An adjustable bench lamp stands on this part, which grips the bench edge and carries the turning post. Heights are from the bench top, and the clamp screw and post share one vertical axis.

- Bench: 10 to 35 mm thick. Take up no more than 60 mm of its top from the edge.
- Clamp screw: M6 × 1, from below. Its pad is 21.3 mm across and 3.3 mm high.
- Post spindle: journal 11.92 mm in diameter and 44 mm long, its foot at 26.4 mm. It stands on a washer 10 mm across and 1 mm thick.
- An M5 side screw must reach the spindle's groove at 51 mm.
- The post's plates turn above 75 mm; stay below them.
- The arm tips the post with up to 10.3 N m in any direction.
- Owners may also fix it to a wooden bench for good.
- Dry workshop; 2,000 a year.

One ductile iron sand casting joins plate, pedestal, C-frame and screw boss, where a welded body would need several pieces and a jig. It parts on its middle plane with 1.2° draft.

The jaw is milled flat to 18 mm behind the screw axis. Tipping about that edge asks the screw for 10.3 / 0.018 = 570 N. The spine starts at 20 mm and is 20 by 11 mm, which gives about 40 MPa.

The 64 mm square plate reaches 52 mm in from the bench edge and has two 4.5 mm holes for wood screws. The boss starts 43.5 mm below the jaw, which leaves 40 mm above the pad.

The pedestal flares from about 18 mm square at its top, 71 mm up, into the plate. Its 12 mm bore is 45 mm deep, so the journal is held over nearly its whole length with 0.08 mm clearance.

The part in CadQuery (millimetres):

```python
"""Clamp body."""

from math import atan2, cos, radians, sin, tan
import cadquery as cq

DRAFT = 1.2
PLATE_W, PLATE_T, PLATE_R = 64, 6, 5
PEDESTAL_H = 71
PEDESTAL = [(4.5, 22.5), (8.5, 18.8), (13, 16.5), (20, 14.3), (31, 12.2), (49, 10.3), (PEDESTAL_H + 2, 9)]  # as cast: height, half width
FIXING_D, FIXING_AT = 4.5, 26  # holes for wood screws
SPINE_W, FLARE_W, FLARE_H = 20, 31, 15
THROAT = 20
JAW_STOCK, JAW_END = 2.3, 18  # machining stock, and where the milled jaw ends
OPENING, BOSS_H, BOSS_D, BOSS_TIP_D = 43.5, 12.5, 19, 13
BORE_D, BORE_L, BOSS_SINK_D = 12, 45, 7.5
SWIVEL_SCREW_H = 51
SWIVEL_SCREW_D = 5
SCREW_D = 6
POINT = tan(radians(31))  # depth of a drill's point over its radius


def turned(*outline):
    """A solid of revolution about z from (radius, height) corners."""
    return cq.Workplane("XZ").polyline(outline).close().revolve(360, (0, 0, 0), (0, 1, 0))


def drafted_square(half, corner):
    """A square whose front and back fall away from the parting plane, x = 0."""
    side = half * (1 - tan(radians(DRAFT)))
    return (
        cq.Sketch()
        .polygon([(0, -half), (half, -side), (half, side), (0, half), (-half, side), (-half, -side), (0, -half)])
        .vertices("<X or >X")
        .fillet(corner)
        .reset()
    )


def drafted(sketch, width):
    """A side view drawn out both ways from the parting plane, with draft and sharp corners."""
    outer = sketch.faces().val().outerWire()
    inner = outer.offset2D(-width * tan(radians(DRAFT)), "intersection")[0]
    left, right = [
        cq.Solid.makeLoft([outer, inner.moved(cq.Location((0, 0, x)))]).moved(cq.Location(cq.Plane.named("YZ")))
        for x in (-width, width)
    ]
    return cq.Workplane(obj=left).union(cq.Workplane(obj=right))


def make_clamp_casting():
    """As cast, parted on x = 0: C-frame, plate with stock under its jaw, flared pedestal and boss."""
    back, foot = PLATE_W / 2, -OPENING - BOSS_H
    side = (
        cq.Sketch()
        .polygon([
            (0, -OPENING - 0.7), (0, foot + 0.7), (back - 1, foot + 0.7), (back - 1, 3),
            (THROAT, 3), (THROAT, -OPENING - 0.7), (0, -OPENING - 0.7),
        ])
        .vertices(cq.selectors.NearestToPointSelector((THROAT, -OPENING, 0)))
        .fillet(5)
        .reset()
        .vertices(cq.selectors.NearestToPointSelector((back, foot, 0)))
        .fillet(14)
        .reset()
    )
    half = [(BOSS_TIP_D / 2 - 1, foot), (BOSS_D / 2 - 0.7, -OPENING - 6), (SPINE_W / 2, -OPENING + 6), (SPINE_W / 2, -FLARE_H), (FLARE_W / 2, 3)]
    front = (
        cq.Sketch()
        .polygon([*half, *[(-x, z) for x, z in half[::-1]], half[0]])
        .vertices(cq.selectors.BoxSelector((-PLATE_W, foot + 1, -1), (PLATE_W, -OPENING, 1)))
        .fillet(12)
        .reset()
        .vertices(cq.selectors.BoxSelector((-PLATE_W, -FLARE_H - 0.1, -1), (PLATE_W, -FLARE_H + 0.1, 1)))
        .fillet(50)
        .reset()
    )
    frame = drafted(side, FLARE_W / 2 + 1).intersect(
        cq.Workplane("XZ", origin=(0, PLATE_W, 0)).placeSketch(front).extrude(2 * PLATE_W)
    )
    flanks = [e for f in frame.faces().vals() if abs(f.normalAt().x) > 0.7 for e in f.Edges()]
    rims = [
        e for e in flanks
        if sum(e.isSame(other) for other in flanks) == 1 and e.Center().y > 1 and e.Center().z < 2
    ]
    frame = frame.newObject(rims).fillet(2)

    jaw = cq.Sketch().polygon([
        (-back - 2, -JAW_STOCK), (JAW_END - 1, -JAW_STOCK), (JAW_END - 0.1, 0.1), (back + 2, 0.1),
        (back + 2, PLATE_T), (-back - 2, PLATE_T), (-back - 2, -JAW_STOCK),
    ])
    plate = (
        cq.Workplane("XY", origin=(0, 0, -2 * JAW_STOCK))
        .placeSketch(drafted_square(back, PLATE_R))
        .extrude(PLATE_T + 2 * JAW_STOCK + 0.2)
        .faces(">Z")
        .edges()
        .fillet(2)
        .intersect(drafted(jaw, back + 1))
    )
    sections = [
        drafted_square(half, 2).faces().val().outerWire().moved(cq.Location((0, 0, height)))
        for height, half in PEDESTAL
    ]
    pedestal = cq.Workplane(obj=cq.Solid.makeLoft(sections))

    # screw boss, its side an arc that starts straight down from the rim
    tip_r, tip_z = BOSS_TIP_D / 2, foot + 0.4
    rim_r, rim_z = BOSS_D / 2, -0.45 - OPENING
    lean = atan2(rim_r - tip_r, rim_z - tip_z)
    radius = (rim_z - tip_z) / sin(2 * lean)
    boss = (
        cq.Workplane("XZ")
        .moveTo(tip_r, tip_z)
        .lineTo(0, foot - 0.1)
        .lineTo(0, 0.2 - OPENING)
        .lineTo(rim_r, rim_z)
        .threePointArc((rim_r - radius * (1 - cos(lean)), rim_z - radius * sin(lean)), (tip_r, tip_z))
        .close()
        .revolve(360, (0, 0, 0), (0, 1, 0))
    )
    return plate.union(pedestal).union(frame).union(boss)


body = make_clamp_casting()

# milled jaw
body = body.cut(
    cq.Workplane("XY")
    .box(2 * PLATE_W, PLATE_W, PLATE_T, centered=(True, False, False))
    .translate((0, JAW_END - PLATE_W, -PLATE_T))
)
body = body.cut(cq.Workplane("XY", origin=(0, 0, PEDESTAL_H)).rect(PLATE_W, PLATE_W).extrude(10))

floor = PEDESTAL_H - BORE_L
body = body.cut(turned((0, PEDESTAL_H), (0, floor - BORE_D / 2 * POINT), (BORE_D / 2, floor), (BORE_D / 2, PEDESTAL_H)))
body = body.cut(
    cq.Workplane("YZ", origin=(-SPINE_W, 0, SWIVEL_SCREW_H)).circle(SWIVEL_SCREW_D / 2).extrude(SPINE_W)
)
body = body.cut(
    cq.Workplane("XY", origin=(0, 0, -OPENING - 1.5 * BOSS_H)).circle(SCREW_D / 2).extrude(2 * BOSS_H)
)
foot = -OPENING - BOSS_H
body = body.cut(turned((0, foot), (BOSS_SINK_D / 2, foot), (0, foot + BOSS_SINK_D / 2)))
body = body.cut(
    cq.Workplane("XY", origin=(0, 0, -PLATE_T))
    .pushPoints([(-FIXING_AT, -FIXING_AT), (FIXING_AT, -FIXING_AT)])
    .circle(FIXING_D / 2)
    .extrude(3 * PLATE_T)
)

result = body
```
